- Top plate of a six-legged rover's body; three a year. It rests on six upright servos and ties them together.
- Datum: body centre. The servo shafts stand at 119 mm radius, every 60° from +x. An 8.5 mm horn hub passes up through the plate at each.
- Each servo has two M2 threads, 20 mm inward of its shaft and 12 mm apart. It must slide out radially.
- A leg turns round each shaft, by up to 64° to either side. A rib 7 mm wide passes the plate's edge, starting 17 mm from the shaft, and so do two 5 mm pillars, 21 mm out and 6.5 mm to either side.
- The drives' cable plugs fill a central hexagon 113 mm across flats, its corners toward the shafts. They are reached from above.
- Instruments need M3 holes 22 mm apart, in rows of three along each side.
- A stop button with a 16 mm stud stands at 94.5 mm radius, 330°. An antenna with a 6 mm stud stands at (−22, 83).
- A side panel screws on at 106 mm radius, 150°, 22 mm to either side.
- Four hoist wires lift the 4.3 kg rover by this plate.

All features lie in one plane, so the deck is laser-cut from 2 mm 6061-T6, deburred and left bright. The servos below give it its stiffness.

The outline is a hexagon 228 mm across flats. Its corners are rounded at 11 mm about the shafts, which leaves 0.3 mm to the nearest pillar when a leg has swung 64°. At each shaft a 9.5 mm slot runs out through the edge, so a servo can leave sideways once its screws are out.

The central opening is 114 mm across flats and clears the drives' plugs. Rows of 3.2 mm holes at 66, 83 and 106 mm serve instruments, hoist wires and side panel. The innermost row keeps 7.4 mm of metal to the opening, where the wires pull.

The antenna's 6.3 mm hole replaces one hole of a row. The stop button's 16.3 mm hole sits midway between two rows, with 1.75 mm of metal to the nearest hole on each side.

The part in build123d (millimetres):

```python
"""Deck. Its underside is z = 0, 16.5 mm above the body's centre."""

from functools import cache
from math import cos, radians
from build123d import *

SWING_RADIUS = 119  # centre to each swing axis
M2_CLEAR, M3_CLEAR = 2.3, 3.2
POCKET_PLAY = 0.3
SERVO_SCREWS = [(-20, -6), (-20, 6)]
HORN_HUB_D = 8.5
SHEET = 2
DECK_MARGIN = 11  # swing axis to the edge
DECK_OPENING = 57  # centre to the flats of the opening
DECK_ROWS, DECK_PITCH = (66, 83, 106), 22
DECK_FLAT = SWING_RADIUS * cos(radians(30)) + DECK_MARGIN
STOP_ANGLE, STOP_RADIUS = 330, 94.5  # the stop button stands upright on the deck, clear of every leg
STOP_D = 16
ANTENNA_AT = (-DECK_PITCH, DECK_ROWS[1])
ANTENNA_STUD_D = 6


def hexagon_plate_sketch(shaft_hole, rows):
    """The outline, with the servos' slots and screw holes and the rows of M3 holes. A swing servo slides out along each slot."""
    with BuildSketch() as plate:
        RegularPolygon(DECK_FLAT, 6, major_radius=False)
        fillet(plate.vertices(), DECK_MARGIN)
        with PolarLocations(SWING_RADIUS, 6):
            with Locations((DECK_MARGIN, 0)):
                SlotCenterToCenter(2 * DECK_MARGIN, shaft_hole, mode=Mode.SUBTRACT)
            with Locations(*SERVO_SCREWS):
                Circle(M2_CLEAR / 2, mode=Mode.SUBTRACT)
        for row in rows:
            with PolarLocations(row, 6, start_angle=30):
                with GridLocations(0, DECK_PITCH, 1, 3):
                    Circle(M3_CLEAR / 2, mode=Mode.SUBTRACT)
    return plate.sketch


@cache
def make_deck():
    with BuildPart() as deck:
        extrude(hexagon_plate_sketch(HORN_HUB_D + 1, DECK_ROWS), SHEET)
        with BuildSketch() as opening:
            RegularPolygon(DECK_OPENING, 6, major_radius=False)
            fillet(opening.vertices(), 2)
            with PolarLocations(STOP_RADIUS, 1, start_angle=STOP_ANGLE):
                Circle((STOP_D + POCKET_PLAY) / 2)
            with Locations(ANTENNA_AT):
                Circle((ANTENNA_STUD_D + POCKET_PLAY) / 2)
        extrude(amount=SHEET, mode=Mode.SUBTRACT)
    return deck.part


result = make_deck()
```
